A small motorbike's rear wheel turns on a fixed axle, and something must hold each bearing at its distance from the frame.

1. It sits on a 15.86 mm axle, one on each side of the wheel.
2. Measured from the wheel's centre plane, the bearing's inner ring ends at 32 mm and the frame's inner face lies at 77.9 mm.
3. The inner ring is 15.875 mm inside and 21.4 mm outside. The bearing's seal and outer ring turn, and must not be touched. The seal lies 0.3 mm behind the faces of both rings, and the outer ring's face begins at 29 mm across.
4. On one side it passes through a turning part with a 30 mm bore.
5. The axle nuts clamp the whole stack with about 20 kN.
6. It gets wet, and must come off the axle after years of use.
7. 2,000 a year, as cheap as possible.

Cost points to a stock section. Half-inch steel pipe is 21.3 mm outside, just inside the 21.4 mm inner ring as long as it sits central. It also leaves over 4 mm all round inside the turning part.

In schedule 40 the pipe's own bore is slightly under the axle's size. I open it to 16.2 mm, which gives 0.34 mm of play, enough to slide off a dirty axle. The section left is 150 mm², so 20 kN gives 133 MPa, well under the 235 MPa of S235.

That play also lets the spacer sit 0.17 mm off centre, and its square edge then stands 0.12 mm past the inner ring, over the seal. Pipe that comes 0.4 mm oversize, as it may, makes that 0.32 mm. But the end is flat and the seal lies 0.3 mm back, so the edge stands clear in front of it. Even then it reaches only 10.85 + 0.17 = 11.02 mm from the centre, and the outer ring's face begins at 14.5 mm. So the spacer bears on the inner ring alone, and its ends can stay square.

The length is the gap itself: 77.9 − 32 = 45.9 mm. The ends are faced on the lathe, because they set the wheel's position and must bear evenly on the ring. Zinc plating, 8 µm thick, keeps rust off without using up the play.

The model, in CadQuery:

```python
"""Rear spacer. z = 0 is its end on the bearing, 32 mm from the wheel's centre plane; z points to the frame."""

import cadquery as cq

HUB_SHOULDER = 21
BEARING_W = 11
SPACER_D, SPACER_BORE = 21.3, 16.2  # 1/2 inch pipe
WALL = 2.1
RAIL_Y = 80
RING_FACE = HUB_SHOULDER + BEARING_W
REAR_SPACER_L = RAIL_Y - WALL - RING_FACE
outside = SPACER_D
bore = SPACER_BORE
length = REAR_SPACER_L

result = (
    cq.Workplane("XY")
    .circle(outside / 2)
    .circle(bore / 2)
    .extrude(length)
)
```
